This rack carries 25 silicon wafers on edge through wet cleaning. Datum: the indexer end is y = 0, the feet z = 0, the centreline x = 0 (mm).

- Wafers: 150 x 0.675, flat 57.5, 28 g each, loaded from above; pitch 4.76, first at y 14.3.
- Indexer: stands the rack on y = 0 and guides a 5 mm bar at z 91.5; wafers lie level within 0.3.
- Inverted twin on top: 4 mm pins at x −78, y 4.3 and 138.8; holes at x +78; up to 50 K apart.
- Stand: 3.5 mm cross rod at y 71.4, top at z 6; 80 mm wide comb from below.
- Handle: hooks 6 high, 5 long, from both ends at x ±67 to ±77, near the top.
- Gripper fingers: y 134.6 to 138.6, in to x ±71, z 100 to 150.
- Bay: 200 x 160 x 200.
- Loaded mass: under 2 kg.
- HF, hot sulphuric acid, KOH; 180 °C.
- 10,000 a year, one tool.

HF, hot sulphuric acid and KOH at 180 °C leave few plastics. PFA resists all three and can be injection moulded, which suits 10,000 a year from one tool.

The comb needs an open bottom, so the side walls slope in at 45° to rails about 89 mm apart. Crowned seats 98.4 mm apart carry each wafer and put its top 4.5 mm below the flanges, clear of the inverted twin. Pocket floors are 1.5 mm wide between flared flanks. Those flanks have no draft for 8 mm around the wafer's middle, so it lies level on the indexer if its flat isn't to the side.

The crossbar, two ribs and the flange ends alone form the y = 0 face, which limits the effect of warp. Holes 5.2 mm wide leave 1.2 mm for thermal growth; the far one is also longer. Slots through the pocket floors let liquid in and out. Corner notches take the hooks, and wings at the closed end take the fingers. At 1,035 g empty, the loaded rack weighs 1.74 kg.

The model, in build123d:

```python
"""Cassette."""

from functools import cache
from math import radians, sin, tan
from build123d import *

WIDTH, LENGTH, HEIGHT = 177.8, 143.1, 171.5
WALL, EDGE_R = 4, 0.8
DRAFT, SLIDE_DRAFT, SHUT_OFF = 0.6, 2, 5
POCKETS, PITCH = 25, 4.76
FIRST = 14.3
SIDE_X, POST_X = 81.5, 65.6
KNEE_Z, SLOPE = 61, 45  # below the knee the pockets run inward along the slope
TOOTH_H, SLOPE_TOOTH_H, TOE_R, BEVEL = 11.4, 7.8, 4, 20
FLOOR_X, FLOOR_W, FLANK, SLOPE_FLANK = 77.2, 1.5, 2.5, 6
ROOF_FLANK, ROOF_H, ROOF_GAP, MOUTH_FLARE = 20, 4.2, 1, 12  # lead-in on top of the teeth
LEVEL_L, TOOTH_DRAFT, ROOT_FLANK, ROOT_H = 8, 0.4, 45, 1.5
WAFER_D, WAFER_Z, CROWN_R, CROWN_ANGLE = 150, 92, 8, 41
LAND_H, LAND_RAMP, LAND_R = 0.4, 1.2, 4
END_TOOTH_T, GUTTER_W = 2.6, 10  # a gutter parts each end tooth from its end wall
UPPER_SLOT_ZS, LOWER_SLOT_L, SLOT_FLARE, SLOT_DRAFT = (87, 118), 32, 35, 6
DRAIN_Y, DRAIN_Z, DRAIN_W, DRAIN_H = 135.6, 40.5, 6, 12
RAIL_IN, RAIL_FOOT, RAIL_OUT, RAIL_Z, RAIL_R = 44.6, 49.5, 50.5, 31.5, 1.5
LEDGE_X, LEDGE_Z = 44.9, 12.5
VEE_W, VEE_H, SEAT_D, SEAT_H = 18, 4.5, 4, 6.5
WEB_Y, PANEL_Y, CORNER_R = 5.4, 9, 2.5
WEB_LOW, WEB_TOP, ARCH_R = 79, 104.5, 4.5
GUSSET_X, GUSSET_Z, GUSSET_R = 43.5, 155, 2
BAR_Z, BAR_T = 91.5, 5
RIB_X, RIB_T, RIB_LOW = 68.8, 6, 50.5
FRONT_NECK_X, BACK_NECK_X, ROOT_R = 69.6, 69.4, 1
BACK_X, BACK_LOW, BACK_TOP, BACK_R, BACK_CHAMFER = 70.6, 26, 150, 4, 4
COVE_W, COVE_TOP = 3.5, 157
WING_X, WING_LOW, WING_R = 79, 96, 1.5
FIELD_W, FIELD_H, FIELD_R, FIELD_Z = 53, 29, 4, 91
FIELD_DEPTH = 0.5
FLANGE_T = 5.3  # 5.5 would sink where it meets the wall
EDGE_DROP, PAD_X, CLIP_Y = 2, 80.3, 14.2
NOTCH_Z, NOTCH_DEPTH, NOTCH_RISE = 158.2, 5.7, 1
PIN_X, PIN_SPAN, PIN_D, PIN_H, PIN_R = 78, 134.5, 4, 4.2, 1.5
HOLE_W, HOLE_LS = 5.2, (4.5, 6)  # the near hole lines up the pockets, the rest is room for a warmer mate
TAB_X, TAB_Y, TAB_T, TAB_LOW = 87.5, 14, 2.6, 157.3
RELIEF_L, RELIEF_Z = 20, 168
STIFFENER_X, STIFFENER_Z = 87, 143
STIFFENER_L, STIFFENER_T, STIFFENER_RAMP = 113, 3.5, 12
LEAN, TAPER = tan(radians(DRAFT)), tan(radians(SLIDE_DRAFT))
POCKET_YS = [FIRST + k * PITCH for k in range(POCKETS)]
MIDDLE, LAST = POCKET_YS[POCKETS // 2], POCKET_YS[-1]
PIN_YS = (LENGTH - PIN_SPAN) / 2, (LENGTH + PIN_SPAN) / 2
PAD_Z, EDGE_Z = HEIGHT - FLANGE_T, HEIGHT - EDGE_DROP
STANDING = (Align.CENTER, Align.MIN)


def leaning(x, z):
    """The point (x, z) on a wall that stands at x at the top."""
    return x - (HEIGHT - z) * LEAN, z


def across(y):
    """A plane for sketches in (x, z), which extrude toward the H-bar."""
    return Plane.XZ.offset(-y)


def at_knee(angle):
    """A plane through the knee of the pocket floors, square to a wall that leans by this angle."""
    return Plane(Location((leaning(FLOOR_X, KNEE_Z)[0], 0, KNEE_Z), (0, angle, 0)))


def comb(floor, flank, height):
    """Section through one row of pockets: floors on x = 0, flaring toward -x between round-nosed teeth."""
    reach, start = (PITCH - floor) / 2 / tan(radians(flank)), FIRST - PITCH / 2
    zigzag = [p for y in POCKET_YS for p in ((0, y - floor / 2), (0, y + floor / 2), (-reach, y + PITCH / 2))]
    with BuildSketch() as section:
        Polygon((-HEIGHT, start), (-reach, start), *zigzag, (-HEIGHT, LAST + PITCH / 2), align=None)
        fillet(section.vertices().group_by(Axis.X)[1].sort_by(Axis.Y)[1:-1], (reach - height) / (1 / sin(radians(flank)) - 1))
    return section.sketch


def drafted(up, down):
    """Upright pockets that narrow downward, from so far over to so far under their nominal section on z = 0."""
    with BuildPart() as row:
        with BuildSketch(Plane.XY.offset(-up)):
            add(comb(FLOOR_W, FLANK, TOOTH_H))
            offset(amount=up * tan(radians(TOOTH_DRAFT)), kind=Kind.INTERSECTION)
        extrude(amount=up + down, taper=TOOTH_DRAFT)
        mirror(about=Plane.XY, mode=Mode.REPLACE)
    return row.part


def pockets():
    """The right row, down the upright wall and on along the slope."""
    low = UPPER_SLOT_ZS[0]
    level = Location((leaning(FLOOR_X, low)[0], 0, low), (0, DRAFT, 0))
    roofs = Location((FLOOR_X, 0, HEIGHT), (0, 90 - BEVEL, 0)) * Pos(ROOF_H, 0) * comb(ROOF_GAP, ROOF_FLANK, ROOF_H)
    with BuildPart() as row:
        # Upper part, whose floors keep their width between chamfered roots; level stretch; lower part
        add(level * Pos(Z=LEVEL_L) * drafted(HEIGHT - low, 0))
        extrude(level * comb(FLOOR_W, ROOT_FLANK, ROOT_H), HEIGHT, mode=Mode.INTERSECT)
        extrude(level * comb(FLOOR_W, FLANK, TOOTH_H), LEVEL_L)
        add(level * drafted(0, low - BACK_LOW))
        with BuildPart():
            extrude(roofs, 2 * TOOTH_H, both=True)
            split(bisect_by=Plane((FLOOR_X, 0, HEIGHT - ROOF_H), z_dir=(-1, 0, tan(radians(MOUTH_FLARE)))))
        extrude(at_knee(SLOPE) * comb(FLOOR_W, SLOPE_FLANK, SLOPE_TOOTH_H), HEIGHT, both=True, mode=Mode.INTERSECT)
        # Land on the band, rounded off toward the upper wash slot, and seat on the rail
        with BuildSketch(across(LENGTH)) as bearing:
            land = FLOOR_X - LAND_H
            Polygon(leaning(FLOOR_X, 0), leaning(FLOOR_X, low), leaning(land, low - LAND_RAMP), leaning(land, 0), align=None)
            fillet(bearing.vertices().sort_by(Axis.Y)[-2], LAND_R)
            with Locations((0, WAFER_Z)), PolarLocations(WAFER_D / 2 + CROWN_R, 1, CROWN_ANGLE - 90):
                Circle(CROWN_R)
        extrude(amount=LENGTH, mode=Mode.SUBTRACT)
        for face in (Plane.YZ, Plane.XY.offset(BACK_LOW), -Plane.XY.offset(HEIGHT)):
            split(bisect_by=face)
    return row.part


@cache
def room():
    """The right half of the inside."""
    post = (POST_X, HEIGHT), (0, HEIGHT)
    with BuildPart() as inside:
        # Gutters down the slope, outside the end teeth
        with BuildSketch(at_knee(SLOPE)):
            for y, way in ((FIRST, -1), (LAST, 1)):
                with Locations((0, y + way * (FLOOR_W / 2 + END_TOOTH_T + GUTTER_W / 2))):
                    Trapezoid(GUTTER_W + 2 * GUTTER_W * TAPER, GUTTER_W, 90 - SLIDE_DRAFT, rotation=-90, align=(Align.CENTER, Align.MAX))
        extrude(amount=-KNEE_Z)
        for face in (Plane((POST_X, 0, HEIGHT), z_dir=(-1, 0, LEAN)), Plane.XY.offset(BACK_LOW)):
            split(bisect_by=face)
        # Well between the corner posts, down to the ledge on the rail
        with BuildSketch(across(LENGTH)) as well:
            knee = leaning(POST_X, KNEE_Z)
            toe = KNEE_Z - (knee[0] - LEDGE_X) / tan(radians(SLOPE))
            Polygon((0, LEDGE_Z), (LEDGE_X, LEDGE_Z), (LEDGE_X + (toe - LEDGE_Z) * LEAN, toe), knee, *post, align=None)
            fillet(well.vertices().sort_by_distance((LEDGE_X, toe, 0))[0], TOE_R)
        extrude(amount=LENGTH)
        # Inner faces of the H web and of the closed wall
        split(bisect_by=Plane((0, WEB_Y + WALL, BACK_LOW), z_dir=(0, 1, LEAN)))
        split(bisect_by=Plane((0, LENGTH - WALL, BACK_LOW), z_dir=(0, -1, LEAN)))
        # Under the closed wall the core shuts on the cavity, so the ledge's end leans more
        split(bisect_by=Plane((0, LENGTH - WALL, BACK_LOW), z_dir=(0, -1, tan(radians(SHUT_OFF)))))
        # Openings over both
        with BuildSketch(across(FIRST)) as gap:
            Polygon((0, WEB_TOP), (GUSSET_X, WEB_TOP), leaning(POST_X, GUSSET_Z), *post, align=None)
            fillet(gap.vertices().group_by(Axis.Y)[0].sort_by(Axis.X)[-1], GUSSET_R)
        with BuildSketch(across(LENGTH)):
            Polygon((0, BACK_TOP), (POST_X - BACK_CHAMFER, BACK_TOP), leaning(POST_X, BACK_TOP + BACK_CHAMFER), *post, align=None)
        extrude(amount=FIRST)
        # Cove in the corner of the closed wall, standing over its top
        with BuildSketch(Plane.XY.offset(COVE_TOP)):
            with Locations((leaning(POST_X, COVE_TOP)[0], LENGTH - WALL + (COVE_TOP - BACK_LOW) * LEAN)):
                Rectangle(COVE_W, COVE_W, rotation=45)
        extrude(amount=BACK_LOW - COVE_TOP, taper=-DRAFT, mode=Mode.SUBTRACT)
        add(pockets())
    return inside.part


def arch(top, radius):
    with BuildSketch() as section:
        Trapezoid(2 * RAIL_IN, top, 90 - DRAFT, align=STANDING)
        fillet(section.vertices().group_by(Axis.Y)[-1], radius)
    return section.sketch


@cache
def tunnel():
    """The way between the rails and under the closed wall."""
    with BuildPart() as way:
        extrude(across(LENGTH) * arch(BACK_LOW, BACK_R), LENGTH)
    return way.part


@cache
def window():
    """The arch in the H web, widening outward."""
    with BuildPart() as way:
        extrude(across(FIRST) * arch(WEB_LOW, ARCH_R), FIRST, taper=-DRAFT)
        split(bisect_by=Plane.XY.offset(LEDGE_Z))
    return way.part


def wash_slots():
    """Two slots through the floor of each pocket, widening outward."""
    with BuildSketch() as row:
        with Locations([(0, y) for y in POCKET_YS]):
            outer = FLOOR_W / 2 + 2 * WALL * tan(radians(SLOT_DRAFT))
            Polygon((0, -FLOOR_W / 2), (2 * WALL, -outer), (2 * WALL, outer), (0, FLOOR_W / 2), align=None)
    with BuildPart() as slots:
        extrude(at_knee(DRAFT) * row.sketch, HEIGHT)
        for z, way in zip(UPPER_SLOT_ZS, (1, -1)):
            split(bisect_by=Plane((leaning(FLOOR_X, z)[0], 0, z), z_dir=(tan(radians(SLOT_FLARE)), 0, way)))
        extrude(at_knee(SLOPE) * row.sketch, LOWER_SLOT_L, both=True)
    return slots.part


@cache
def flange():
    """The right top flange: clipped corners, a pad at each end, thinning toward its edge."""
    inner, edge = POST_X - 1, WIDTH / 2
    with BuildPart() as plate:
        with BuildSketch(across(LENGTH)) as section:
            Polygon((inner, PAD_Z), (edge, PAD_Z + (edge - inner) * LEAN), (edge, EDGE_Z), (SIDE_X, HEIGHT), (inner, HEIGHT), align=None)
            fillet(section.vertices().filter_by_position(Axis.X, SIDE_X, edge), EDGE_R)
        extrude(amount=LENGTH)
        with BuildSketch():
            Polygon((inner, 0), (PAD_X, 0), (edge, CLIP_Y), (edge, LENGTH - CLIP_Y), (PAD_X, LENGTH), (inner, LENGTH), align=None)
        extrude(amount=HEIGHT, mode=Mode.INTERSECT)
        fillet(plate.edges().filter_by(Axis.X).group_by(Axis.Z)[-1], EDGE_R)
    return plate.part


@cache
def pin_holes():
    """They take the pins of a second cassette (SEMI E1), and go right through, so that they drain."""
    with BuildPart() as holes:
        with BuildSketch(Plane.XY.offset(HEIGHT)):
            for y, length in zip(PIN_YS, HOLE_LS):
                with Locations((PIN_X, y)):
                    RectangleRounded(HOLE_W, length, PIN_D / 2)
        extrude(amount=-2 * FLANGE_T, taper=DRAFT)
        add(flange(), mode=Mode.INTERSECT)
    return holes.part


with BuildPart() as cassette:
    # Right half: side wall, corner posts and end walls as one block
    with BuildSketch(Plane.XY.offset(EDGE_Z)) as plan:
        side, back = leaning(SIDE_X, EDGE_Z)[0], leaning(BACK_X, EDGE_Z)[0]
        corner = PANEL_Y + (side - BACK_NECK_X) * TAPER
        roots = (FRONT_NECK_X, PANEL_Y), (BACK_NECK_X, LENGTH - PANEL_Y), (BACK_NECK_X, LENGTH - WALL)
        Polygon((0, WEB_Y), (FRONT_NECK_X, WEB_Y), roots[0], (side, corner), (side, LENGTH - corner), *roots[1:],
                (back, LENGTH - WALL + (back - BACK_NECK_X) * TAPER), (back, LENGTH), (0, LENGTH), align=None)
        fillet(plan.vertices().group_by(Axis.X)[-1], CORNER_R)
        fillet([plan.vertices().sort_by_distance(root)[0] for root in roots], ROOT_R)
        # Root of the end rib
        with Locations((FRONT_NECK_X + ROOT_R, WEB_Y + ROOT_R)):
            Rectangle(ROOT_R, ROOT_R, align=Align.MAX)
            Circle(ROOT_R, mode=Mode.SUBTRACT)
    extrude(amount=HEIGHT, dir=(-LEAN, 0, -1))

    # Pickup wing on the edge of the closed wall
    with BuildPart():
        with BuildSketch(across(LENGTH)) as wing:
            Polygon(leaning(BACK_X, WING_LOW - (WING_X - BACK_X) * TAPER), leaning(WING_X, WING_LOW),
                    leaning(WING_X, PAD_Z), leaning(BACK_X, PAD_Z), align=None)
            fillet(wing.vertices().sort_by(Axis.X)[-2], WING_R)
        extrude(amount=2 * WALL)
        split(bisect_by=Plane((BACK_NECK_X, LENGTH - WALL, EDGE_Z), z_dir=(-TAPER, 1, TAPER * LEAN)))

    # Slope and foot rail
    with BuildSketch(across(LENGTH)):
        top = RAIL_OUT + (HEIGHT - RAIL_Z) * tan(radians(SLOPE))
        Polygon((0, 0), (RAIL_FOOT, 0), (RAIL_OUT, RAIL_Z), (top, HEIGHT), (0, HEIGHT), align=None)
    extrude(amount=LENGTH, mode=Mode.INTERSECT)
    add(tunnel(), mode=Mode.SUBTRACT)
    fillet(cassette.edges().filter_by(Axis.Y).group_by(Axis.Z)[0], RAIL_R)
    add(window(), mode=Mode.SUBTRACT)

    # End rib and crossbar
    with BuildPart() as h_bar:
        with BuildSketch(across(WEB_Y)) as face:
            with Locations((RIB_X, (RIB_LOW + EDGE_Z) / 2)):
                SlotOverall(EDGE_Z - RIB_LOW, RIB_T, rotation=90)
            with Locations((0, BAR_Z)):
                Rectangle(2 * RIB_X, BAR_T)
            fillet(face.vertices().sort_by_distance((RIB_X, BAR_Z, 0))[:2], EDGE_R)
        extrude(amount=WEB_Y, taper=SLIDE_DRAFT)
        fillet(h_bar.edges().group_by(Axis.Y)[0], EDGE_R)
        split(bisect_by=Plane.YZ)

    # Handle notches at both ends
    with BuildPart(mode=Mode.SUBTRACT):
        with BuildSketch(Plane.YZ.offset(WING_X)):
            Polygon((-NOTCH_DEPTH, NOTCH_Z - NOTCH_RISE), (NOTCH_DEPTH, NOTCH_Z + NOTCH_RISE), (NOTCH_DEPTH, HEIGHT), (-NOTCH_DEPTH, HEIGHT), align=None)
        extrude(amount=POST_X - WING_X - 1, taper=DRAFT)
        mirror(about=across(LENGTH / 2))

    # Flange, with a relief and a tab under it
    add(flange())
    with BuildSketch(Plane.YZ.offset(WIDTH / 2)):
        with Locations((TAB_Y, RELIEF_Z)):
            Rectangle(RELIEF_L, FLANGE_T, align=(Align.MIN, Align.MAX))
    extrude(amount=SIDE_X - WIDTH / 2, taper=DRAFT, mode=Mode.SUBTRACT)
    with BuildSketch(Plane.YZ.offset(SIDE_X - 1)):
        with Locations((TAB_Y, TAB_LOW)):
            RectangleRounded(TAB_T, EDGE_Z - TAB_LOW, EDGE_R, align=STANDING)
    extrude(amount=TAB_X - SIDE_X + 1, taper=DRAFT)

    # Stiffener along the wall, ramped at both ends
    with BuildPart() as stiffener:
        root = SIDE_X - 1
        with BuildSketch(across(MIDDLE + STIFFENER_L / 2)):
            with Locations((root, STIFFENER_Z)):
                Trapezoid(STIFFENER_T, STIFFENER_X - root, 90 - SLOT_DRAFT, rotation=-90, align=STANDING)
        extrude(amount=STIFFENER_L)
        for way in (-1, 1):
            split(bisect_by=Plane((root, MIDDLE + way * STIFFENER_L / 2, 0), z_dir=(-STIFFENER_RAMP, way * (root - STIFFENER_X), 0)))
        fillet(stiffener.faces().sort_by(Axis.X)[-1].edges().filter_by(Axis.Z), STIFFENER_RAMP)
        fillet(stiffener.faces().sort_by(Axis.X)[-1].edges().filter_by(Axis.Y), EDGE_R)

    # Drain behind the last tooth
    with BuildSketch(Plane.YZ.offset(BACK_X)):
        with Locations((DRAIN_Y, DRAIN_Z)):
            RectangleRounded(DRAIN_W, DRAIN_H, EDGE_R)
    extrude(amount=LEDGE_X + 1 - BACK_X, taper=DRAFT, mode=Mode.SUBTRACT)

    # Locating notch under pocket 13
    with BuildSketch(Plane.YZ.offset(RAIL_OUT)):
        with Locations((MIDDLE, 0)):
            Polygon((-VEE_W / 2, 0), (0, -VEE_H), (VEE_W / 2, 0), (0, VEE_H), align=None)
            SlotOverall(2 * SEAT_H, SEAT_D, rotation=90)
    extrude(amount=RAIL_IN - RAIL_OUT - 1, taper=DRAFT, mode=Mode.SUBTRACT)
    mirror(about=Plane.YZ)

    # Marking field
    with BuildSketch(across(LENGTH)):
        with Locations((0, FIELD_Z)):
            RectangleRounded(FIELD_W, FIELD_H, FIELD_R)
    extrude(amount=FIELD_DEPTH, taper=SLIDE_DRAFT, mode=Mode.SUBTRACT)

    # Transfer pins on the left, their holes on the right (SEMI E1)
    with BuildSketch(Plane.XY.offset(HEIGHT)):
        with Locations([(-PIN_X, y) for y in PIN_YS]):
            Circle(PIN_D / 2)
    extrude(amount=PIN_H, taper=SLIDE_DRAFT)
    fillet(cassette.edges().group_by(Axis.Z)[-1], PIN_R)
    add(pin_holes(), mode=Mode.SUBTRACT)

    # Inside, with its pockets, and wash slots
    for right in (room(), wash_slots()):
        add([right, right.mirror(Plane.YZ)], mode=Mode.SUBTRACT)

result = cassette.part
```
